Please design the vane for our air shower's blower wheel. Thirty-two of them stand between two flat plates and must raise about 700 Pa at 2650 rpm.

- The plates are 1 mm thick, and their facing sides are 67 mm apart.
- Each plate has a slot for every vane, 3.7 mm long radially and 1 mm wide, centred at radius 79.75 from the wheel's axis. The vanes are welded there.
- Air enters from the middle. One plate is open inside radius 75, and both end at radius 90; the vane stays between these radii.

The vane carries its own centrifugal pull. The air is coarsely filtered room air of about 1.2 kg/m³, at 5 to 40 °C. With two wheels to a booth and 500 booths, we use 32,000 vanes a year, and all must weigh the same within what balancing can correct.

Pressure decides the shape. The tips run at 0.0884 x 277 = 24.5 m/s, and tips that end radially could give at most 1.2 x 24.5² = 720 Pa, which leaves nothing for losses. So the vane is curved forward: a radial leg of 9.5 mm, then a leg of 7.5 mm turned 65 degrees into the rotation, with an inside bend of 4 mm.

A tab 3.5 mm wide and 1 mm long at each end fills the plate's slot and ends flush for welding. Both sit on the flat leg, clear of the bend, so the slots can be straight.

At 32,000 a year it is stamped from 0.8 mm DC01 strip. The tabs also hold it between the strip's two carriers until it is cut free. The zinc follows after welding.

A vane weighs 6.7 g and pulls 43 N. Over 67 mm that is 43 x 67 / 8 = 360 N mm; the flat part of the inner leg alone would take it at about 65 MPa.

The part in build123d (millimetres):

```python
"""Wheel vane: x runs outward from its inner edge, 75.5 from the wheel's axis, and z from one plate's facing side to the other's."""

from build123d import *

SKIN_T = 1
THIN_T = 0.8
BLADE_L = 67
BLADE_LEGS = (9.5, 7.5)
BLADE_ANGLE = 65
BLADE_R = 4
TAB_X = 4.25
TAB_W = 3.5


def folded(path, t, radii=None):
    """Section of a folded sheet that lies to the left of the path; inner radii are one thickness unless given."""
    points = [Vector(p) for p in path]
    ways = [(b - a).normalized() for a, b in zip(points, points[1:])]
    lefts = [Vector(-way.Y, way.X) for way in ways]
    shifts = [lefts[0], *((a + b) / (1 + a.dot(b)) for a, b in zip(lefts, lefts[1:])), lefts[-1]]
    others = [p + shift * t for p, shift in zip(points, shifts)]
    with BuildSketch() as section:
        Polygon(*points, *others[::-1], align=None)
        for k, r in enumerate(radii or [t] * (len(path) - 2), 1):
            outer, inner = (points[k], others[k]) if ways[k - 1].cross(ways[k]).Z > 0 else (others[k], points[k])
            fillet(section.vertices().sort_by_distance(outer)[0], r + t)
            fillet(section.vertices().sort_by_distance(inner)[0], r)
    return section.sketch


knee = Vector(BLADE_LEGS[0], 0)
tip = knee + Vector(BLADE_LEGS[1], 0).rotate(Axis.Z, BLADE_ANGLE)  # curved forward
with BuildPart() as vane:
    extrude(folded([(0, 0), knee, tip], THIN_T, [BLADE_R]), BLADE_L, dir=(0, 0, 1))
    with Locations((TAB_X, THIN_T / 2, BLADE_L / 2)):
        Box(TAB_W, THIN_T, BLADE_L + 2 * SKIN_T)

result = vane.part
```
